The top of a trolley's mast is open to the rain. Close it.

- The mast is box tube, 50 x 60 mm outside, with 4 mm walls and square inner corners. Its upper end is the datum.
- Four countersunk M4 x 10 screws come in through the two faces that are 60 mm apart. They lie 8 mm below the end and 14 mm to each side of the face's centre line.
- A carriage with rollers is slid on and off over the top, so nothing may stand out beyond the tube's outline.
- There is no load but a hand resting on it.
- The cap must come off again for repairs.
- Yearly need: 12.

A flat lid has nowhere to take screws from the side, so the cap is a lid and a plug in one piece. The lid is 4 mm thick and matches the tube at 50 x 60 mm, with 2 mm corners so that the carriage's rollers don't catch.

The plug is 41.7 x 51.7 mm, 0.3 mm smaller than the tube's bore, with a 1 mm chamfer to lead it in. It goes 14 mm deep, which leaves 6 mm of metal below the screws' centre line. The M4 threads are 9 mm deep; a 10 mm screw passes the 4 mm wall and uses 6 mm of them.

At a dozen a year a moulded cap would never pay for its mould. This one is milled from 6061 plate and anodised, and the four threads are tapped in a jig so that they meet the holes in the tube.

The model, in CadQuery:

```python
"""Mast cap."""

import cadquery as cq

SIDES = (-1, 1)
PITCH = {3: 0.5, 4: 0.7, 5: 0.8, 6: 1, 8: 1.25, 10: 1.5, 12: 1.75}
TOWER = 50
MAST_D = TOWER
MAST_W = 60
MAST_WALL = 4
MAST_TOP = 1436
PLUG_D, PLUG_W, PLUG_R, PLUG_LEAD = MAST_D - 2 * MAST_WALL - 0.3, MAST_W - 2 * MAST_WALL - 0.3, 3, 1
MAST_CAP_T, MAST_CAP_PLUG, MAST_CAP_SCREWS = 4, 14, (14, MAST_TOP - 8)


def drill(body, face, points, d, depth):
    """Holes that enter at points, in a face that looks along its plane's normal."""
    return body.cut(cq.Workplane(face).pushPoints(points).circle(d / 2).extrude(-depth))


def tap_blind(body, face, points, m, depth):
    body = drill(body, face, points, m, depth)
    return drill(body, face, points, m - PITCH[m], depth + 3 * PITCH[m])


plug = (
    cq.Workplane("XY")
    .rect(PLUG_D, PLUG_W)
    .extrude(-MAST_CAP_PLUG)
    .edges("|Z")
    .fillet(PLUG_R)
    .faces("<Z")
    .edges()
    .chamfer(PLUG_LEAD)
)
cap = (
    cq.Workplane("XY")
    .rect(MAST_D, MAST_W)
    .extrude(MAST_CAP_T)
    .edges("|Z")
    .fillet(2)
    .union(plug)
)
for s in SIDES:
    face = cq.Plane(
        origin=(0, s * PLUG_W / 2, MAST_CAP_SCREWS[1] - MAST_TOP),
        xDir=(1, 0, 0),
        normal=(0, s, 0),
    )
    cap = tap_blind(cap, face, [(t * MAST_CAP_SCREWS[0], 0) for t in SIDES], 4, 9)

result = cap
```
